In a robot's claw one crank is turned by a servo, and this one must follow it in mirror image to move the second finger. It pivots on a fixed M3 screw, 30 mm from the driving crank's axis, and meshes with that crank's 15-tooth, module 2, 20 degree teeth; 31 mm from its pivot an M3 screw carries the finger, and that arm swings from 2 degrees inward to 65 degrees outward of square to the line of centres. A guide link with eyes of 3.7 mm radius moves parallel to it in the same plane, from a pivot 20 mm ahead and 10 mm inward, while the crank passes on up to 0.5 N m; one per claw makes 1,000 a year.

Only part of a gear is ever used. A swing of 67 degrees at 24 degrees a tooth is 2.8 teeth, so five are enough to keep one beyond the mesh at each end. The rest is a plain disc of the root's diameter, 25 mm, with the arm growing out of it.

That flat shape is laser cut from 2 mm 5052 aluminium. Module 2 teeth are coarse enough for the laser, and I thin them by 0.15 mm for backlash. At 0.5 N m the tooth force is 0.5 / 0.015 = 33 N. The flanks run straight toward the centre below the base circle, with no fillet, so a tooth is 2.86 mm thick at the root and stands 4.3 mm high. With all the force at its tip, that is about 33 x 4.3 x 6 / (2 x 2.86²) = 52 MPa at the root, against a yield of 193.

The arm is 9.5 mm wide. At the inward end of the swing that passes the guide link's eye by 0.8 mm, so it can't be much wider. Both pivots are reamed to 3.05 mm, because they are bearings and their slack shows at the jaws. Two 3.2 mm holes flank the main pivot.

The model, in CadQuery:

```python
"""Idle crank."""

from math import acos, cos, degrees, pi, radians, sin, tan
import cadquery as cq

SHEET = 2
M3_HOLE = 3.2
PATTERN_R = 7
PATTERN = [(PATTERN_R, 0), (0, PATTERN_R), (-PATTERN_R, 0), (0, -PATTERN_R)]
CRANK_L = 31
PIVOT_HOLE = 3.05  # reamed close for the M3 pivot screws
MODULE, CRANK_TEETH = 2, 15  # teeth coarse enough for the laser


def polar(r, angle):
    return r * cos(radians(angle)), r * sin(radians(angle))


def crank_plate(angles):
    """A crank along x, with involute teeth at those angles."""
    pitch_r, pressure = MODULE * CRANK_TEETH / 2, radians(20)
    base, root, tip = pitch_r * cos(pressure), pitch_r - 1.25 * MODULE, pitch_r + 0.9 * MODULE

    def flank(r, side):
        roll = acos(min(1, base / r))
        return polar(r, side * degrees((pi * MODULE / 2 - 0.15) / (2 * pitch_r) + tan(pressure) - pressure - tan(roll) + roll))

    tooth = (
        cq.Workplane("XY")
        .moveTo(*flank(root - 1, -1))
        .lineTo(*flank(base, -1))
        .threePointArc(flank(pitch_r + 0.3, -1), flank(tip, -1))
        .lineTo(*flank(tip, 1))
        .threePointArc(flank(pitch_r + 0.3, 1), flank(base, 1))
        .lineTo(*flank(root - 1, 1))
        .close()
        .extrude(SHEET)
    )
    arm = cq.Workplane("XY").center(CRANK_L / 2, 0).slot2D(CRANK_L + 9.5, 9.5).extrude(SHEET)
    plate = cq.Workplane("XY").circle(root).extrude(SHEET).union(arm)
    for a in angles:
        plate = plate.union(tooth.rotate((0, 0, 0), (0, 0, 1), a))
    return plate


crank = (
    crank_plate([-66 - 360 / CRANK_TEETH * (k + 0.5) for k in range(5)])
    .faces(">Z")
    .workplane(origin=(0, 0, 0))
    .pushPoints(PATTERN[::2])
    .hole(M3_HOLE)
    .pushPoints([(0, 0), (CRANK_L, 0)])
    .hole(PIVOT_HOLE)
)

result = crank
```
